The carriage joins a 10 kg load to a guide block and ball nut inside a slotted body; thrust 1,044 N. x is from the table's middle, z from the mounting face.
- Guide block: top z 20, 40 wide, M3 on 28 × 28 about x 6.5.
- Screw: 12 diameter, z 27. Nut face x −24; M3 at y ±15, z 23 and 31; grease hole z 37, fed from +x.
- Load: z 52, M4 on 34 × 42, 3 mm pins at (−9, −21) and (9, 21).
- Body: walls y ±22.5, ribs to ±20 at z 25.8–34.2, slot ±12.5 at z 37.5–40.5.
- Strip: 31 wide, underside z 40.5 outside, arching to z 48.3 at x 0. Its guide sits at z 44.5, 2.8 mm pegs at x ±8.
- Flag: 11.8 × 2, M3 at y −21.
- Cap: barbs catch at z 42.6 on both table ends.
- Stop pads: x 35 at stroke's end, y ±16.

1,000 yearly.

The section is nearly constant along the travel, so I saw it from a 6063-T6 extrusion and mill only the seat, table and ends.

From below, skirts 43.6 mm wide locate on the guide block with 0.03 mm a side. The slider narrows to 38 mm past the ribs, and a 22 mm neck passes the slot. A 14 mm tunnel, open below, lets the carriage drop over the screw. It is 55.5 mm long, ending 3.5 mm short of the pads.

Above, two ledges 8 mm wide carry the load, and the strip passes between them over a web at z 44.5. The web's ends are cut 2 mm lower, and nose and tail stop at z 39.8, so metal stays about 0.7 mm from the strip, or 0.5 mm under its edges, where the cutter leaves the steps' corners round. Deep bores reach the guide block's screws from above.

A hole along the neck takes a grease nipple and feeds the nut. Notches 2.5 mm deep sink the flag below the load's face, and grooves at both table ends hold the cap's barbs.

The part in FreeCAD (millimetres):

```python
"""Carriage."""

import math
import FreeCAD as App
import Part
from FreeCAD import Vector

OVERTRAVEL = 3.5  # from each end of the stroke to its bumper
CARRIAGE_X = 264  # the table's middle, at the far end of the stroke
AXIS_Z = 27  # screw
PITCH = {2: 0.4, 3: 0.5, 4: 0.7, 5: 0.8}
CLEARANCE = {2: 2.4, 3: 3.4, 4: 4.5}
DRILL_POINT = 140
LEAD_IN = 0.4
DOWEL_D = 3
DIE_R = 0.4  # corners of the extrusions
SEAT_Z = 6
SUPPORT_X = 308
BUMPER_L = 9
NUT_PCD = 31
NUT_ANGLE = 15
GREASE_Z = AXIS_Z + 10  # the nut's grease hole
BLOCK_W = 40
BLOCK_H = 14
BLOCK_HOLES = (28, 28)
BLOCK_X = 6.5  # from the table's middle
BLOCK_TOP = SEAT_Z + BLOCK_H
TABLE_L, TABLE_W, TABLE_Z, TABLE_UNDER = 44, 50, 52, 41
LEDGE_W, NOTCH_W, NOTCH_DEPTH = 8, 12, 2.5
LEDGE_Y = TABLE_W / 2 - LEDGE_W
TABLE_HOLES, TABLE_DOWEL_X = (34, 42), 9
TABLE_TAP, TABLE_DOWEL_HOLE, FLAG_TAP = (4, 7, 8.8), (DOWEL_D, 5, 6.5), (3, 5, 6.5)
CATCH_DEPTH, CATCH_H, CATCH_L, CATCH_CUTTER_D = 0.8, 1.7, 42.4, 16  # grooves for the cap's barbs
PRY_Z = 45  # a nick at each corner of the table takes the blade that frees the cap
WEB_Z, NECK_Y = 44.5, 11
WEB_L, WEB_STEP, WEB_STEP_R = 34, 2, 3.5  # beyond this length the web is cut down, clear of the strip
SLIDER_START, SLIDER_Y, SLIDER_TOP, TAIL_TOP = -24, 19, 36.5, 39.8
SLIDER_END = SUPPORT_X - BUMPER_L - OVERTRAVEL - CARRIAGE_X
SKIRT_Y, SKIRT_TOP, SKIRT_BOTTOM = 21.8, 25, 18  # the lips that locate it on the block
BLOCK_PLAY, TUNNEL_W = 0.06, 14
BLOCK_BORE_D, BLOCK_SCREW_Z = 5.8, 25
NUT_TAP = (3, 6, 7.5)
NIPPLE_TAP = 5
PEG_X = 8
PEG_D = 3
PEG_HOLE = 3.5
AFT = Vector(-1, 0, 0)


def facing(point, outward):
    """A place on a face: its z points out of the material."""
    return App.Placement(point, App.Rotation(Vector(0, 0, 1), outward))


def cross_holes(pcd, angle):
    """Four (y, z) on a circle, at an angle above and below the level."""
    y, z = pcd / 2 * math.cos(math.radians(angle)), pcd / 2 * math.sin(math.radians(angle))
    return [(y, z), (-y, z), (-y, -z), (y, -z)]


def corners(a, b):
    return [(-a / 2, -b / 2), (a / 2, -b / 2), (a / 2, b / 2), (-a / 2, b / 2)]


def mirrored(half):
    """A symmetric outline from its +y half."""
    return half + [(-y, *rest) for y, *rest in reversed(half)]


def rounded(outline):
    """A face in XY from corners (u, v) or (u, v, radius)."""
    points = [Vector(corner[0], corner[1], 0) for corner in outline]
    bends = []
    for i, corner in enumerate(outline):
        p = points[i]
        if len(corner) == 2:
            bends.append((p,))
            continue
        radius = corner[2]
        back = (points[i - 1] - p).normalize()
        ahead = (points[(i + 1) % len(points)] - p).normalize()
        half = back.getAngle(ahead) / 2
        reach = radius / math.tan(half)
        middle = p + (back + ahead).normalize() * (radius / math.sin(half) - radius)
        bends.append((p + back * reach, middle, p + ahead * reach))
    edges = []
    for i, bend in enumerate(bends):
        start = bends[i - 1][-1]
        if start.distanceToPoint(bend[0]) > 1e-6:  # full rounds leave no straight between them
            edges.append(Part.LineSegment(start, bend[0]).toShape())
        if len(bend) == 3:
            edges.append(Part.Arc(*bend).toShape())
    return Part.Face(Part.Wire(edges))


def along_slider(outline):
    """A section (y, z), extruded over the carriage's length."""
    face = rounded(outline)
    # the section's x lies along y, and its y along z
    face.Placement = App.Placement(Vector(SLIDER_START, 0, 0), App.Rotation(Vector(1, 1, 1), 120))
    return face.extrude(Vector(SLIDER_END - SLIDER_START, 0, 0))


def blind_hole(d, depth, drill_d, drill_depth):
    """What a drill and then a tap or reamer take away below a face."""
    point = drill_d / 2 / math.tan(math.radians(DRILL_POINT / 2))
    thread = Part.makeCylinder(d / 2, depth, Vector(0, 0, -depth))
    drill = Part.makeCylinder(drill_d / 2, drill_depth, Vector(0, 0, -drill_depth))
    tip = Part.makeCone(0, drill_d / 2, point, Vector(0, 0, -drill_depth - point))
    return thread.fuse([drill, tip]).removeSplitter()


def tapped(d, depth, drill_depth):
    return blind_hole(d, depth, d - PITCH[d], drill_depth)


def reamed(d, depth, drill_depth):
    return blind_hole(d, depth, round(d - 0.2, 1), drill_depth)


NUT_SCREWS = cross_holes(NUT_PCD, NUT_ANGLE)
BLOCK_SCREWS = [(BLOCK_X + x, y) for x, y in corners(*BLOCK_HOLES)]
TABLE_DOWELS = [(side * TABLE_DOWEL_X, side * TABLE_HOLES[1] / 2) for side in (-1, 1)]


def carriage_side():
    """The +y side of the carriage's section, from its lip up to the ledge's outer edge."""
    return [(SKIRT_Y, SKIRT_BOTTOM, DIE_R), (SKIRT_Y, SKIRT_TOP, DIE_R), (SLIDER_Y, SKIRT_TOP, 1), (SLIDER_Y, SLIDER_TOP, DIE_R),
            (NECK_Y, SLIDER_TOP, 1), (NECK_Y, TABLE_UNDER, 1), (TABLE_W / 2, TABLE_UNDER), (TABLE_W / 2, TABLE_Z)]


CATCH_CUTTER_X = TABLE_L / 2 - CATCH_DEPTH + CATCH_CUTTER_D / 2

lip = (BLOCK_W + BLOCK_PLAY) / 2
carriage = along_slider(mirrored(carriage_side() + [(LEDGE_Y, TABLE_Z), (LEDGE_Y, WEB_Z)]))
# seat on the guide block, with a lead-in on each lip
carriage = carriage.cut(along_slider(mirrored([(lip + LEAD_IN, SKIRT_BOTTOM), (lip, SKIRT_BOTTOM + LEAD_IN), (lip, BLOCK_TOP)])))
# tunnel, open below so that the carriage drops over the screw
carriage = carriage.cut(along_slider(mirrored([(TUNNEL_W / 2, SKIRT_BOTTOM), (TUNNEL_W / 2, AXIS_Z + TUNNEL_W / 2, TUNNEL_W / 2)])))

for end in (-1, 1):  # nose and tail pass under the strip
    carriage = carriage.cut(Part.makeBox(TABLE_L, 2 * TABLE_W, TABLE_Z, Vector(end * TABLE_L - TABLE_L / 2, -TABLE_W, TAIL_TOP)))

# and so do the web's ends
web_end = rounded([(x, y, WEB_STEP_R) for x, y in corners(TABLE_L, 2 * LEDGE_Y)]).extrude(Vector(0, 0, WEB_STEP))
for end in (-1, 1):
    carriage = carriage.cut(web_end.translated(Vector(end * (WEB_L + TABLE_L) / 2, 0, WEB_Z - WEB_STEP)))

# a notch in each ledge takes the flag
carriage = carriage.cut(Part.makeBox(NOTCH_W, 2 * TABLE_W, NOTCH_DEPTH, Vector(-NOTCH_W / 2, -TABLE_W, TABLE_Z - NOTCH_DEPTH)))

# a groove along the foot of each end takes the cap's barbs
groove = rounded([(x, y, CATCH_CUTTER_D / 2) for x, y in corners(CATCH_CUTTER_D, CATCH_L + CATCH_CUTTER_D)]).extrude(Vector(0, 0, CATCH_H))
for end in (-1, 1):
    carriage = carriage.cut(groove.translated(Vector(end * CATCH_CUTTER_X, 0, TABLE_UNDER)))
for x, y in corners(2 * CATCH_CUTTER_X, TABLE_W):
    carriage = carriage.cut(Part.makeCylinder(CATCH_CUTTER_D / 2, CATCH_H, Vector(x, y, PRY_Z)))
carriage = carriage.removeSplitter()

holes = [tapped(*NUT_TAP).transformed(facing(Vector(SLIDER_START, y, AXIS_Z + z), AFT).toMatrix()) for y, z in NUT_SCREWS]
holes += [tapped(*TABLE_TAP).translated(Vector(x, y, TABLE_Z)) for x, y in corners(*TABLE_HOLES)]
holes += [reamed(*TABLE_DOWEL_HOLE).translated(Vector(x, y, TABLE_Z)) for x, y in TABLE_DOWELS]
holes += [tapped(*FLAG_TAP).translated(Vector(0, side * TABLE_HOLES[1] / 2, TABLE_Z - NOTCH_DEPTH)) for side in (-1, 1)]
for x, y in BLOCK_SCREWS:
    holes.append(Part.makeCylinder(CLEARANCE[3] / 2, WEB_Z - SKIRT_BOTTOM, Vector(x, y, SKIRT_BOTTOM)))
    holes.append(Part.makeCylinder(BLOCK_BORE_D / 2, WEB_Z - BLOCK_SCREW_Z, Vector(x, y, BLOCK_SCREW_Z)))
holes += [Part.makeCylinder(PEG_D / 2, PEG_HOLE, Vector(end * PEG_X, 0, WEB_Z - PEG_HOLE)) for end in (-1, 1)]
# M3 for the nipple, and the grease's way through to the nut
nipple = Vector(SLIDER_END, 0, GREASE_Z)
holes.append(Part.makeCylinder((3 - PITCH[3]) / 2, SLIDER_END - SLIDER_START + 1, nipple, AFT))
holes.append(Part.makeCylinder(3 / 2, NIPPLE_TAP, nipple, AFT))
for hole in holes:
    carriage = carriage.cut(hole)

result = carriage.removeSplitter()
Part.show(result)
```
